One of two stub axles on which a video screen tilts, this piece also carries a slip clutch and lets the screen's cables through. Its datum is the end face of the neck, which has a 20 mm bore and three M3 threads on a 15 mm radius. The screen's bearing, 17 × 30 × 7 mm, starts 31 mm out and is held by an M17 × 1 locknut 5 mm high. Between face and bearing sits the clutch. Two nested disc springs, 40 mm across and 2.6 mm high as set, press on a stack that starts 6.7 mm out and ends at 21.7 mm. An M20 × 1 nut, 6 mm high, closes it. The clutch plates have 20 mm bores and 3 mm wide tabs that must not turn. The clutch slips at 10.3 N m, and the bearing then carries about 350 N, mostly from the gear teeth. Cable plugs 8 mm across must pass. The cart is built 1,000 times a year, for indoor use.

Everything on this axle is round and must run true to one axis, so it is turned. C45 steel suits the fine threads and the thin walls round the cable bore.

- **Bore:** 13 mm passes the 8 mm plugs and leaves room for a liner.
- **Neck end:** a pilot 7 mm long centres the hub. The 44 mm flange supports the 40 mm disc springs at their rim.
- **Flange thickness:** 6.7 − 2.6 = 4.1 mm puts the stack where it belongs. The three screw heads are countersunk, so the springs clear them.
- **Torque:** three M3 screws at about 2.2 kN each, with a friction of 0.15 at 15 mm, hold 15 N m against the clutch's 10.3.
- **Journal:** 20 mm, with one milled keyway for the plates' tabs. It is 1.4 mm deep and leaves 2.1 mm of wall. The M20 thread starts 1.5 mm inside the stack, so the nut can follow wear.
- **Bearing end:** the journal's shoulder at 31 mm stops the inner ring, and the locknut clamps it there.

CAD program (FreeCAD, mm):

```python
"""Tilt hub. Hub and arbor are the head's two stub axles, each with one bearing, so that they need not lie truly in line. The harness leaves the neck through this one."""

import math
import FreeCAD as App
import Part
from FreeCAD import Vector

BARREL_ENDS = (-30, 27)
GEAR_W = 8
BEARING_D = 17
BEARING_W = 7
MOUNT_T = 9
GEAR_GAP = 10.8
JOURNAL_D, KEY_W, KEY_R, FLANGE_D, FLANGE_BOLTS = 20, 3, 8.6, 44, 15  # of the slip clutches
PLATE_T = 2.5
LINING_T = 1
DISC_T, DISC_H, DISCS = 1, 1.6, {"pan": 1, "tilt": 2}  # DIN 2093 C 40 as set, and how many are nested
PLATE_Z = 6.7  # this and the next two from the face on which a clutch's flange stands
WHEEL_Z = PLATE_Z + PLATE_T + LINING_T
CLUTCH_H = round(WHEEL_Z + GEAR_W + GEAR_GAP)
CABLE_BORE = 13
NUT_H = 5
CHEEK_IN = BARREL_ENDS[1] + CLUTCH_H
STUB_PILOT = 7
DOWN = Vector(0, 0, -1)
CLEAR = {2: 2.4, 2.5: 2.9, 3: 3.4, 4: 4.5, 5: 5.5, 6: 6.6, 8: 9}


def polar(radius, angle):
    return radius * math.cos(math.radians(angle)), radius * math.sin(math.radians(angle))


def turned(profile):
    """A piece of revolution about z, from its (radius, z) outline."""
    points = [Vector(r, 0, z) for r, z in profile]
    face = Part.Face(Part.makePolygon(points + points[:1]))
    return face.revolve(Vector(0, 0, 0), Vector(0, 0, 1), 360)


NUT_THREAD = NUT_H + 1
RELIEF = 2
FLANGE_T = {axis: PLATE_Z - DISC_H - (count - 1) * DISC_T for axis, count in DISCS.items()}
FLANGE_SINK = 7.2


def flange_bores(points, thickness):
    cutters = []
    for p in points:
        mouth = Vector(*p, thickness)
        cutters.append(Part.makeCylinder(CLEAR[3] / 2, thickness, mouth, DOWN))
        cutters.append(Part.makeCone(FLANGE_SINK / 2, 0, FLANGE_SINK / 2, mouth, DOWN))
    return cutters


def piloted(bore, pilot, flange, thickness):
    """The outline of a pilot and its flange, from the mouth of the bore."""
    r, fit = bore / 2, JOURNAL_D / 2 - 0.02
    return [(r, 0.4 - pilot), (r + 0.4, -pilot), (fit - 0.4, -pilot), (fit, 0.4 - pilot), (fit, 0), (flange / 2, 0), (flange / 2, thickness)]


def journal(axis, end):
    """The outline of a clutch's journal, from its flange over its M20 x 1 thread to the shoulder that ends it."""
    r = JOURNAL_D / 2
    return [(r, FLANGE_T[axis]), (r, end - 0.5), (r - 0.5, end), (BEARING_D / 2, end)]


def keyway(axis, end):
    """For the tabs of a clutch's plates; it runs out at the journal's end."""
    start = FLANGE_T[axis] + 0.1
    r = KEY_W / 2
    left, right = Vector(KEY_R, -r, start + r), Vector(KEY_R, r, start + r)
    arc = Part.Arc(left, Vector(KEY_R, 0, start), right).toShape()
    sides = Part.makePolygon([right, Vector(KEY_R, r, end + KEY_W), Vector(KEY_R, -r, end + KEY_W), left])
    return Part.Face(Part.Wire([arc] + sides.Edges)).extrude(Vector(KEY_W, 0, 0))


def threaded_end(tip):
    """The outline of a shaft's M17 x 1 end with its relief, from the bearing seat to the mouth of the bore."""
    r, start = BEARING_D / 2, tip - NUT_THREAD
    return [(r, start - RELIEF), (r - 0.7, start - RELIEF), (r - 0.7, start), (r, start), (r, tip - 0.7), (r - 0.7, tip), (CABLE_BORE / 2 + 0.5, tip), (CABLE_BORE / 2, tip - 0.5)]


BARREL_HOLES = [polar(FLANGE_BOLTS, 90 + 120 * k) for k in range(3)]
CHEEK_OUT = CHEEK_IN + MOUNT_T
BEARING_IN = CHEEK_OUT - BEARING_W
HUB_SHOULDER = BEARING_IN - BARREL_ENDS[1]
HUB_L = HUB_SHOULDER + BEARING_W + NUT_THREAD
TILT_HUB_BORES = flange_bores(BARREL_HOLES, FLANGE_T["tilt"])
TILT_HUB_PROFILE = piloted(CABLE_BORE, STUB_PILOT, FLANGE_D, FLANGE_T["tilt"]) + journal("tilt", HUB_SHOULDER) + threaded_end(HUB_L)

hub = turned(TILT_HUB_PROFILE)
hub = hub.cut(keyway("tilt", HUB_SHOULDER))
for bore in TILT_HUB_BORES:
    hub = hub.cut(bore)

result = hub
Part.show(result)
```
